- Two inductive switches tell a robot's lift when it nears its lower and upper ends. This part holds them.
- Datum: x 0 in the switches' upright plane, z 0 on the base plate.
- Target: a flat steel skirt on the lift, at y 0, whose lower edge travels between z 146 and 206.
- Lower switch: M12 × 1, 60 long, axis at z 153. Upper switch: M8 × 1, 40 long, axis at z 197. Both point along y, 1.5 mm from the skirt, each with two thin nuts.
- Fixing: two M5 threads in the base plate at x ±11, y −46.
- The robot starts and stops at 1 m/s²; the switches weigh 65 g together.
- 1,000 a year, indoors.

An angle of 3 mm aluminium does it: a foot with two 5.5 mm holes and one upright 36 wide and 207 high. It is laser cut, bent once and tumbled; indoors it needs no coating.

The upright stands 22 mm behind the skirt. Both threaded barrels pass through it and are clamped by a nut on each side, so the 1.5 mm gap is set by turning nuts and the bracket needs no slots. The holes are 12.4 and 8.4, at 153 and 197.

The foot points away from the skirt, where a driver reaches its screws.

A tall thin upright could shake. At the upper switch it bends 0.45 mm per newton, and 65 g at 1 m/s² push with 0.065 N. That is 0.03 mm, little against a gap of 1.5.

The model, in build123d:

```python
"""Switch bracket. Here y 0 is the middle of the upright, 22 behind the skirt."""

from build123d import *

SIDES = (1, -1)
CLEAR = {3: 3.4, 4: 4.5, 5: 5.5, 6: 6.6, 8: 9, 10: 11}
FLOOR = 32
SWITCH_HEIGHTS = (185, 229)
ALU_T = 3
SWITCH_SIZES = ((12, 60), (8, 40))  # thread and length: the lower one is a safety switch
SWITCH_FOOT_HOLES = [(a * 11, -24) for a in SIDES]


def strip(points, thickness):
    """Section of a bent sheet along its middle line, with inside radii of one thickness."""
    points = [Vector(p) for p in points]
    normals = [Vector(0, 0, 1).cross((b - a).normalized()) for a, b in zip(points, points[1:])]
    mitres = [normals[0], *((m + n) / (1 + m.dot(n)) for m, n in zip(normals, normals[1:])), normals[-1]]
    left, right = ([p + m * a * thickness / 2 for p, m in zip(points, mitres)] for a in SIDES)
    with BuildSketch() as section:
        Polygon(*right, *left[::-1], align=None)
        for k in range(1, len(points) - 1):
            turns_left = normals[k - 1].cross(normals[k]).Z > 0
            fillet(section.vertices().sort_by_distance(left[k])[0], thickness * (1 if turns_left else 2))
            fillet(section.vertices().sort_by_distance(right[k])[0], thickness * (2 if turns_left else 1))
    return section.sketch


with BuildPart() as part:
    with BuildSketch(Plane.YZ):
        add(strip([(-34, ALU_T / 2), (0, ALU_T / 2), (0, SWITCH_HEIGHTS[1] + 10 - FLOOR)], ALU_T))
    extrude(amount=18, both=True)
    with Locations(*((x, y, ALU_T) for x, y in SWITCH_FOOT_HOLES)):
        Hole(CLEAR[5] / 2, ALU_T)
    with BuildSketch(Plane.XZ):
        for z, (thread, _) in zip(SWITCH_HEIGHTS, SWITCH_SIZES):
            with Locations((0, z - FLOOR)):
                Circle(thread / 2 + 0.2)
    extrude(amount=ALU_T, both=True, mode=Mode.SUBTRACT)

result = part.part
```
